A swivel finger is driven by a small double-ended air cylinder. This part closes one end and carries a screw that can shorten the turn. All sizes are from the cylinder's axis and end face.
- End face: 34 mm wide and 28 mm high. The mouth is 17 mm in diameter, inside an O-ring recess of 19.6 mm.
- Threads in the face: four M2.5, at ±11 mm across and ±5.5 mm up.
- On the axis: an M8 set screw, adjustable from outside, with a 16 mm sealing washer and a nut.
- The piston comes to 5.9 mm inside the end face.
- An air port enters the bore between 3.9 and 8.1 mm inside the end face, and must not be closed.
- Pressure up to 8 bar; the set screw may take 161 N.
- It moves with the gripper, so every gram counts.
- 200 a year.

A thin cap is enough for the pressure: 8 bar over 19.6 mm is 241 N, or 60 N a screw. The M8 set screw wants more thread than a thin cap has, so I let the spigot supply it.

The plate is 4 mm thick. The spigot goes 5 mm into the mouth, which makes 9 mm of thread in all. At 5 mm it stays 0.9 mm short of the piston and leaves about 3 mm of the 4.2 mm air port open. At 16.96 mm in diameter, it also centres the cap.

The outline is a 32 mm circle cut flat to a height of 25 mm, so it stays inside the 28 mm face. The M2.5 heads sink only 1.5 mm, which leaves 2.5 mm of metal under them, and they stand clear of the sealing washer.

It is milled from 6061 aluminium and anodised. One shape serves both ends of the cylinder.

The model, in FreeCAD:

```python
"""End cap."""

import FreeCAD as App
import Part
from FreeCAD import Vector

RUN = 0.04  # comes off a shaft that runs or slips in its hole
LEAD_IN = 0.4
CLEARANCE = {2.5: 2.9, 3: 3.4, 4: 4.5, 5: 5.5, 6: 6.6, 8: 9}
COUNTERBORE = {2.5: 5, 3: 6, 4: 8, 5: 9.5, 6: 11}
RELIEF = 1  # a bore is this much wider where ports break in, so a piston seal passes them untouched
SWIVEL_BORE = 16
CAP_D, CAP_H, CAP_T, CAP_SPIGOT, CAP_SCREW = 32, 25, 4, 5, (11, 5.5)


def drilled(d, depth, mouth):
    return Part.makeCylinder(d / 2, depth, mouth, Vector(0, 0, -1))


def counterbored(size, depth, thickness, mouth):
    return drilled(COUNTERBORE[size], depth, mouth).fuse(drilled(CLEARANCE[size], thickness, mouth))


def both(size):
    return (-size, size)


def spigot(bore):
    shaft = Part.makeCylinder((bore + RELIEF - RUN) / 2, CAP_SPIGOT, Vector(0, 0, -CAP_SPIGOT))
    end = [e for e in shaft.Edges if abs(e.CenterOfMass.z + CAP_SPIGOT) < 1e-6]
    return shaft.makeChamfer(LEAD_IN, end)


plate = Part.makeCylinder(CAP_D / 2, CAP_T).common(
    Part.makeBox(2 * CAP_D, CAP_H, CAP_T, Vector(-CAP_D, -CAP_H / 2, 0))
)
cap = plate.fuse(spigot(SWIVEL_BORE)).removeSplitter()

# screws
for x in both(CAP_SCREW[0]):
    for y in both(CAP_SCREW[1]):
        cap = cap.cut(counterbored(2.5, 1.5, CAP_T, Vector(x, y, CAP_T)))

# stop screw
cap = cap.cut(drilled(8, CAP_T + CAP_SPIGOT, Vector(0, 0, CAP_T)))

result = cap.removeSplitter()
Part.show(result)
```
